- Two of these hold a 110 x 60 mm solar panel, which has no holes, to a flat metal carrier, one toward each end.
- Datum: centre of the panel's back; y along its length, z up.
- Carrier's flat area behind each end: y 18 to 54 either side, z -5 to 29.
- Solder joints on the panel's back: 5 mm across, at y ±45, z 0. A lead runs straight down from each.
- Nuts on the carrier's face at y ±30.5, z 30.5, with bolt ends standing 2.7 mm proud. The panel must clear them.
- Load: 59 g in all, at any angle from upright to flat.
- Sun-warmed, dry.
- The panel's and carrier's faces are not perfectly flat.
- 2,000 a year.

The panel has no holes, so it is stuck on. Double-sided foam tape needs no glue pot and takes up small errors in flatness.

The bolt ends set the thickness: 3.2 mm leaves 0.5 mm between them and the panel. Each pad is 30 x 30 mm and sits inside the carrier's flat area, below the nuts. Two pads carry 0.58 N on about 1,690 mm², or 0.0003 N/mm², so creep should be slow even in the sun.

A notch in the lower edge, 7 mm wide and 8 mm deep, goes round the solder joint with 1 mm at each side and lets the lead run down. It lies off the pad's centre. As both faces are sticky, the same pad turned over fits the other end, and one steel-rule die cuts both. Corners are rounded to 1 mm, which makes them less likely to lift.

CAD program (CadQuery, mm):

```python
"""Foam pad, drawn for the +y end.

The origin is the middle of the 30 x 30 square, on the carrier's face: y 38.5, z 11 in the brief's terms.
Here x points up, y along the panel and z from the carrier to the panel.
"""

import cadquery as cq

SIDES = (1, -1)
PANEL_PAD_PITCH = 90  # plus to minus
PAD_W = 30
PAD_H = 30
PAD_T = 3.2
PAD_R = 1
PAD_Y = 38.5
PAD_NOTCH_W, PAD_NOTCH_DEEP = 7, 8  # round the panel's solder joint

PAD_NOTCH = [PANEL_PAD_PITCH / 2 - PAD_Y + s * PAD_NOTCH_W / 2 for s in SIDES]
PAD_OUTLINE = [
    (-PAD_H / 2, -PAD_W / 2), (PAD_H / 2, -PAD_W / 2), (PAD_H / 2, PAD_W / 2), (-PAD_H / 2, PAD_W / 2),
    (-PAD_H / 2, PAD_NOTCH[0]), (PAD_NOTCH_DEEP - PAD_H / 2, PAD_NOTCH[0]), (PAD_NOTCH_DEEP - PAD_H / 2, PAD_NOTCH[1]), (-PAD_H / 2, PAD_NOTCH[1])]

pad = cq.Workplane("XY").polyline(PAD_OUTLINE).close().extrude(PAD_T).edges("|Z").fillet(PAD_R)

result = pad
```
